A soap pump needs a link from its head to its piston that also leads the soap up. Heights count from the bottle neck's top, with the pump raised.

- **Head:** its socket runs from +22 to +29.3, 5.9 mm wide at the mouth and narrowing upward at 0.6° a side, with a groove at +25.
- **Guide:** a fixed tube of 7.4 mm bore from +1.5 to −2. The part slides 20 mm down through it and must not pull out upward.
- **Piston ring:** its inner sleeve, 7.65 mm over a soft lip, tops out at −4.4; its web is at −6.5, and the space around the sleeve is 10.4 mm wide. The ring must slip 1 mm on this part, sealed, before it is driven down.
- **Valve piece:** its fluted shank, 5.3 mm thick at −5.5 and narrowing upward at 0.6° a side, is pressed in from below up to +4, with a holding ring at +2.

A press takes about 23 N. 300,000 are needed yearly; the soap is water-based.

This is a hollow PP rod, 7.2 mm thick where it slides, which gives 0.2 mm of play in the guide. Two mould splits form the outside, so the sliding length needs no draft.

The foot widens to 9.4 mm. It cannot pass the guide, and it fits the space around the ring's sleeve. Its 7.5 mm bore is straight, so the lip stays 0.15 mm tight as it slips. The foot ends at −5.5, 1 mm above the ring's web, and that gap is the slip. The bore's roof leaves 0.2 mm above the sleeve at the end of it.

A 5.2 mm socket grips the fluted shank, and the 6 mm top end grips the head; both are 0.1 mm tight and backed by a low ring or groove. Between them the soap rises through a bore of at least 3.7 mm, made by core pins from both ends.

The part in CadQuery (millimetres):

```python
"""Stem."""

from math import radians, tan
import cadquery as cq

DRAFT = 0.6
PRESS_FIT, HOLD_RING_H = 0.1, 0.15  # on the diameter; each press fit also has a ring
FLANK = 30  # of the holding ring and groove
SLEEVE_Z = -4.4
SHANK_Z = 22
STEM_D = 7.2
STEM_SPIGOT_D, STEM_TOP, STEM_BORE, STEM_LEAD = 6, 29, 3.7, 0.25
HEAD_RING_Z, BASE_RING_Z = 25, 2  # the rings that hold head and piston base
STEM_FOOT_D, STEM_FOOT_BORE, STEM_FOOT_TOP, STEM_SOCKET_TOP = 9.4, 7.5, -2.3, 4
RING_H = 5.2
RING_WEB_T = 1
RING_WEB_TOP = SLEEVE_Z - (RING_H - RING_WEB_T) / 2
VALVE_LIFT = 1
FLUTED_D = 5.3


def slope(height, angle=DRAFT):
    return abs(height) * tan(radians(angle))


STEM_FOOT_Z = RING_WEB_TOP + VALVE_LIFT


def spun(*points):
    """A ring or disc about z, from the corners (radius, height) of its section."""
    return cq.Workplane("XZ").polyline(points).close().revolve(360, (0, 0, 0), (0, 1, 0))


def post(d, start, end, draft=DRAFT):
    """A round post or core, d across at start, that narrows toward end by the draft."""
    return spun((0, start), (d / 2, start), (d / 2 - slope(end - start, draft), end), (0, end))


def hold_ring(d, z, height=HOLD_RING_H):
    """A low ring on the diameter d, with a ramp on both sides; a negative height points inward."""
    crest, foot, land = d / 2 + height, d / 2 - height / 8, 0.15
    half = land + abs(crest - foot) / tan(radians(FLANK))
    return spun((foot, z - half), (crest, z - land), (crest, z + land), (foot, z + half))


def head_ring(d):
    return hold_ring(d - 2 * slope(HEAD_RING_Z - SHANK_Z), HEAD_RING_Z)


def base_ring(d):
    return hold_ring(d - 2 * slope(BASE_RING_Z - STEM_FOOT_Z), BASE_RING_Z)


stem = (
    post(STEM_FOOT_D, STEM_FOOT_Z, STEM_FOOT_TOP, 0)
    .union(post(STEM_D, STEM_FOOT_TOP, SHANK_Z, 0))
    .union(post(STEM_SPIGOT_D, SHANK_Z, STEM_TOP))
    .faces(">Z").edges().chamfer(STEM_LEAD)
    .union(head_ring(STEM_SPIGOT_D))
    .cut(post(STEM_FOOT_BORE, STEM_FOOT_Z, SLEEVE_Z + VALVE_LIFT + 0.2, 0))
    .faces("<Z").edges(cq.selectors.RadiusNthSelector(0)).chamfer(STEM_LEAD)
    .cut(post(FLUTED_D - PRESS_FIT, STEM_FOOT_Z, STEM_SOCKET_TOP))
    .cut(base_ring(FLUTED_D - PRESS_FIT))
    .cut(post(STEM_BORE, STEM_SOCKET_TOP, STEM_TOP, -DRAFT))
)

result = stem
```
